- Pulls a ring clamp shut, and swings out of the way to open it.
- All heights are from the pivot's centre, along the bolt.
- Pivot: hardened pin Ø4 m6, fixed in a fork 6.15 mm wide whose floor lies 4.9 mm below the centre. Swing 90° or more.
- Nut thread: M6 × 1, 6H, in nickel silver, 10 mm long, from 10.2 to 20.2 when the clamp is shut. It runs 1.5 mm lower and 17.5 mm higher, and must then stop, never coming off.
- Above its thread the nut has a Ø7 bore, open at the top during fitting.
- The bolt's tip, at 38.5, lifts an indicator.
- Load: 2.4 kN of tension with 1.4 N m of thread torque.
- Up to 150 °C in clean air, opened weekly.
- 1,500 a year.

I turn it from cold-drawn 304 bar. The eye is a 9 mm ball, which a lathe can form, with two flats milled 6 mm apart for the fork. It clears the fork's floor by 0.4 mm. Across the 4.04 mm hole 25 mm² remain, so 2.4 kN gives 95 MPa. The M6 thread sees 119 MPa in tension, about 150 with torsion.

The thread starts 7.5 mm above the pivot, below the nut's lowest place at 8.7.

To keep the nut on, the tip is flared to 6.6 mm after the bolt has been screwed through. A punch, guided by the centre hole, spreads the last 0.8 mm. The flare passes freely inside the 7 mm bore but can't enter the thread, so the nut stops 17.5 mm out with all its thread still engaged.

CAD program (FreeCAD, mm):

```python
"""Eye bolt. With its tip flared, or the blank."""

from math import radians, tan

import FreeCAD as App
import Part
from FreeCAD import Vector

PIN_HOLE = 4.04  # running fit on the pivot pin
PIVOT_Y = -6.5
THREAD = 6  # M6, ISO 261
PITCH = 1
EYE_D = 9
EYE_T = 6
CENTRE_D = 3.5  # centre hole in the tip, 60 degrees
FLARE_D = 6.6  # a punch spreads the tip after fitting, so the nut can't run off
FLARE_BORE = 4.5
FLARE_L = 0.8
FOOT_Y = -1.3  # the nut's underside with the clamp shut; this and PIVOT_Y are from the ring's axis
BUSH_L = 30.3
FLAG_PROUD = 3
FLAG_Z = BUSH_L + FLAG_PROUD
BOLT_L = FOOT_Y + FLAG_Z - PIVOT_Y  # from the eye's centre to the tip
CENTRE_L = CENTRE_D / 2 / tan(radians(30))
flared = True

bolt = Part.makeCylinder(THREAD / 2, BOLT_L)
side = EYE_D + 1
eye = Part.makeSphere(EYE_D / 2).common(
    Part.makeBox(side, EYE_T, side, Vector(-side / 2, -EYE_T / 2, -side / 2))
)
bolt = bolt.fuse(eye).removeSplitter()
bolt = bolt.cut(
    Part.makeCylinder(PIN_HOLE / 2, 2 * EYE_T, Vector(0, -EYE_T, 0), Vector(0, 1, 0))
)
if flared:
    flare = Part.makeCone(THREAD / 2, FLARE_D / 2, FLARE_L, Vector(0, 0, BOLT_L - FLARE_L))
    bolt = bolt.fuse(flare).removeSplitter()
    bolt = bolt.cut(
        Part.makeCone(0, FLARE_BORE / 2, FLARE_BORE / 2, Vector(0, 0, BOLT_L - FLARE_BORE / 2))
    )
else:
    tip = [e for e in bolt.Edges if e.CenterOfMass.z > BOLT_L - 0.01]
    bolt = bolt.makeChamfer(PITCH / 2, tip)
bolt = bolt.cut(Part.makeCone(0, CENTRE_D / 2, CENTRE_L, Vector(0, 0, BOLT_L - CENTRE_L)))

result = bolt.removeSplitter()
Part.show(result)
```
